Each of a spraying drone's two pumps sits on the back of its HDPE tank, at an 18 mm hole in the 2.6 mm wall; 40,000 housings a year. From the hole's centre, z outward, the housing encloses a 33 mm impeller on a 3 mm ceramic spindle, whose free end needs support and whose 7 mm thrust washer sits at z 11.3. A can with a 36 x 2 mm O-ring closes it at z 19, held with the motor by three M3 screws on a 26.5 mm radius. Inside the tank a push-on suction pipe must stay on, keep pointing down and come off by hand; its 16.9 mm socket has a 3 mm window above and below, at z -7.5. The outlet takes a G1/8 hose fitting and points up so that air escapes. It delivers 8 L/min of pesticide at 1.7 bar.

HDPE resists the liquid and welds to the tank, so the joint needs neither seal nor screws. A collar of 17.8 mm centres the housing in the tank's hole while it is welded.

The chamber has a 36 mm bore and a 4.2 mm wall. At 1.7 bar its hoop stress is 0.17 x 18/4.2 = 0.7 MPa. Round the O-ring the wall thins to 1.3 mm, and the stress is at most 0.17 x 20.8/1.3 = 2.7 MPa, still low enough for a soft plastic. Over the seal's mean diameter of 38 mm, pressure pushes the can off with about 190 N, or 64 N a screw. Plain threads in HDPE would creep, so the bosses take heat-set inserts.

Three thin spokes in the 14 mm inlet carry a post that steadies the spindle and backs the thrust washer.

The outlet leaves tangentially, 12.5 mm off centre, through a 16 mm boss that is tapped after moulding. On the 16.9 mm spigot two barbs, 0.4 mm high with 25-degree flanks, are to snap into the pipe and stop it turning. As drawn they miss its windows: with the outlet up they stand left and right, and the windows lie above and below. Turned until it snaps in, the pipe would point sideways instead of down. The barbs must move a quarter turn round the spigot, from `Plane.XZ` to `Plane.YZ`. Each barb and the outlet need a slide.

CAD program (CadQuery, mm):

```python
"""Pump housing."""

import math
import cadquery as cq

DRAFT = 1.0
BOTH = (1, -1)
TANK_WALL = 2.6
HOSE_BORE = 6
VOLUTE_D = 44.4
PUMP_BORE = 36
PUMP_INLET = 14
PUMP_TOP = 19
PUMP_SCREW_R = 26.5
PUMP_OUTLET, PUMP_OUTLET_D, PUMP_SPIGOT, SPIGOT_D = (29, 12.5, 9), 16, 12, 16.9
SPIGOT_BARB = (7.5, 2.8, 0.4, 25)  # two are to snap into the suction pipe's windows, and keep it on and pointing down: from the seat, across, high, flank
G_EIGHTH = 9.73
PUMP_INSERT = (4, 6)  # M3 heat-set insert: its hole and length; the knurl of 4.6 melts into the wall
PUMP_LUGS = (90, 210, 330)
SPINDLE_D = 3
PUMP_WASHER = (3.2, 7, 1)
PUMP_WASHER_AT = 11.3


def polar(r, degrees):
    return r * math.cos(math.radians(degrees)), r * math.sin(math.radians(degrees))


def slope(degrees):
    return math.tan(math.radians(degrees))


def cone(d, length, draft, at, along):
    """A round boss or pin of diameter d at its start, narrowing by draft on the way."""
    return cq.Solid.makeCone(d / 2, d / 2 - length * slope(draft), length, cq.Vector(*at), cq.Vector(*along))


def rib(x0, x1, width, z0, z1, angle):
    """A drafted radial rib from x0 to x1, turned about z by angle."""
    return (
        cq.Workplane("XY", origin=((x0 + x1) / 2, 0, z0))
        .rect(x1 - x0, width)
        .extrude(z1 - z0, taper=DRAFT)
        .rotate((0, 0, 0), (0, 0, 1), angle)
    )


def revolved(profile):
    """An outline of (radius, z) turned about z."""
    return cq.Workplane("XZ").polyline(profile).close().revolve(360, (0, 0, 0), (0, 1, 0))


PUMP_SCREWS = [polar(PUMP_SCREW_R, a) for a in PUMP_LUGS]


def pump_chamber():
    r = PUMP_BORE / 2
    chamber = (
        revolved([(0, -PUMP_SPIGOT), (PUMP_INLET / 2 + 0.1, -PUMP_SPIGOT), (PUMP_INLET / 2, -TANK_WALL), (PUMP_INLET / 2 + 0.1, 3), (r - 0.2, 3), (r + 0.1, PUMP_TOP - 1.6), (r + 2.7, PUMP_TOP - 1.6), (r + 2.8, PUMP_TOP), (0, PUMP_TOP)])
        .edges("%CIRCLE")
        .filter(lambda e: abs(e.radius() - (r - 0.2)) < 1e-3)
        .fillet(1)
    )
    height = PUMP_WASHER_AT + TANK_WALL
    chamber = chamber.cut(cone(PUMP_WASHER[1], height, 0.6, (0, 0, -TANK_WALL), (0, 0, 1)))  # a spider steadies the spindle and takes the impeller's thrust
    for angle in PUMP_LUGS:
        chamber = chamber.cut(rib(0, PUMP_INLET / 2 + 1, 2, -TANK_WALL, 2.8, angle))
    return chamber.union(cone(SPINDLE_D + 0.3, height, 0.6, (0, 0, PUMP_WASHER_AT), (0, 0, -1)))


def pump_outlet_bore():
    return cone(HOSE_BORE + 0.6, PUMP_OUTLET[0] - 6, 0.6, PUMP_OUTLET, (-1, 0, 0))


(reach, y, middle), r = PUMP_OUTLET, VOLUTE_D / 2
(barb_at, across, high, flank), spigot, collar = SPIGOT_BARB, SPIGOT_D / 2, PUMP_INLET / 2 + 1.92

housing = revolved([(0, -PUMP_SPIGOT), (spigot - 0.06, -PUMP_SPIGOT), (spigot + 0.04, -TANK_WALL), (collar - 0.03, -TANK_WALL), (collar, 0), (r - 1.5, 0), (r, middle), (r - 0.1, PUMP_TOP), (0, PUMP_TOP)])
for k in BOTH:
    housing = housing.union(cone(across + 2 * high / slope(flank), 2 * high, 90 - flank, (0, k * (spigot - high), -barb_at), (0, k, 0)))
for angle, at in zip(PUMP_LUGS, PUMP_SCREWS):
    housing = housing.union(rib(r - 1, PUMP_SCREW_R, 2.6, middle, PUMP_TOP, angle))
    housing = housing.union(cone(8.2, PUMP_TOP - middle, DRAFT, (*at, middle), (0, 0, 1)))

housing = (
    housing
    .union(cq.Workplane("YZ", origin=(5, y, middle)).circle(11 / 2).extrude(reach - 5))
    .union(cq.Workplane("YZ", origin=(reach - 11, y, middle)).circle(PUMP_OUTLET_D / 2).extrude(11))
    .union(cone(PUMP_OUTLET_D, 5, 30, (reach - 11, y, middle), (-1, 0, 0)))
    .cut(pump_chamber())
    .cut(pump_outlet_bore())
)
for at in PUMP_SCREWS:
    housing = housing.cut(cone(PUMP_INSERT[0] + 0.07, PUMP_TOP - middle - 2, 0.55, (*at, PUMP_TOP), (0, 0, -1)))
housing = housing.cut(cq.Workplane("YZ", origin=PUMP_OUTLET).circle(G_EIGHTH / 2).extrude(-10))

result = housing
```
